Turned 90° by a door handle, this part latches a cabinet door behind its frame and drives two locking rods, up and down. From the axis of the handle's 13 square spindle, the frame's edge is 76 away, with its rear face level with the part's front; the rods run on upright lines 20 to either side, just behind the part, and must each move 40 against 100 N. An 8 mm stop pin stands 22 from the axis to end the turn both ways, doors are hinged on the left or the right, the gasket has to be drawn in as the door latches, and 1,000 are needed a year.

One flat plate can do all three jobs: latch, crank and stop. It is a 76 disc, 6 thick, with an arm 30 wide that reaches 100 from the axis and so laps the frame by 24.

M6 threads for the rods' pivots lie 20 across and 20 up from the axis, and opposite. A quarter turn carries one from 20 above to 20 below and the other up by as much, which is the 40 asked for. A curved slot at radius 22 lets the stop pin pass through 90° and no more. The square hole is 13.2.

The arm's leading edge is thinned to 2 by ramps of 10° on both faces. It enters behind the frame easily and pulls the door in by 2. With both faces ramped, the same cam is turned over for doors of the other hand.

S235 is laser cut, tapped, ramped on both faces and then zinc plated.

CAD program (OpenSCAD, mm):

```openscad
// Lock cam. It is ramped on both faces, and turned over for doors of the other hand.

$fn = 96;

PIVOT_M = 6;
FLOAT = 0.2;
SQUARE = 13;
CAM_T = 6;
CAM_R = 38;
CAM_REACH = 100;
CAM_W = 30;
CAM_STOP_R = 22;
CRANK = 20;
CAM_CORNER_R = 8;
// the leading edge draws the door in: thickness left, degrees, from the spindle
CAM_EDGE = 2;
CAM_RAMP = 10;
CAM_RAMP_FROM = 50;
STOP_PIN = 8;
eps = 0.01;

ramped = true;

edge = CAM_W / 2;
ramp = (CAM_T - CAM_EDGE) / 2 / tan(CAM_RAMP);

// Points along an arc, without its last one.
function arc(centre, r, from, to) =
    let (n = ceil($fn * abs(to - from) / 360))
    [for (i = [0 : n - 1])
        let (a = from + (to - from) * i / n)
        centre + r * [cos(a), sin(a)]];

// A slot in which a pin swings through sweep and meets both ends.
module arc_slot(radius, start, sweep, pin) {
    short = FLOAT / radius * 180 / PI;
    a = start + short;
    b = start + sweep - short;
    r = pin / 2 + FLOAT;
    polygon(concat(
        arc([0, 0], radius + r, a, b),
        arc(radius * [cos(b), sin(b)], r, b, b + 180),
        arc([0, 0], radius - r, b, a),
        arc(radius * [cos(a), sin(a)], r, a + 180, a + 360)
    ));
}

module outline() {
    circle(CAM_R);
    offset(CAM_CORNER_R) offset(delta = -CAM_CORNER_R)
        translate([0, -CAM_W / 2]) square([CAM_REACH, CAM_W]);
}

// The wedge taken off the leading edge at the upper face.
module ramp_cut() {
    tip = CAM_EDGE / 2;
    face = CAM_T / 2;
    translate([CAM_RAMP_FROM, 0, 0])
        rotate([90, 0, 90])
            linear_extrude(CAM_REACH - CAM_RAMP_FROM + eps)
                polygon([
                    [edge + eps, tip - eps * tan(CAM_RAMP)],
                    [edge + eps, face + eps],
                    [edge - ramp - eps / tan(CAM_RAMP), face + eps]
                ]);
}

difference() {
    linear_extrude(CAM_T, center = true)
        difference() {
            outline();
            square(SQUARE + FLOAT, center = true);
            for (p = [[CRANK, CRANK], [-CRANK, -CRANK]])
                translate(p) circle(d = PIVOT_M);
            arc_slot(CAM_STOP_R, 90, 90, STOP_PIN);
        }
    if (ramped) {
        ramp_cut();
        mirror([0, 0, 1]) ramp_cut();
    }
}
```
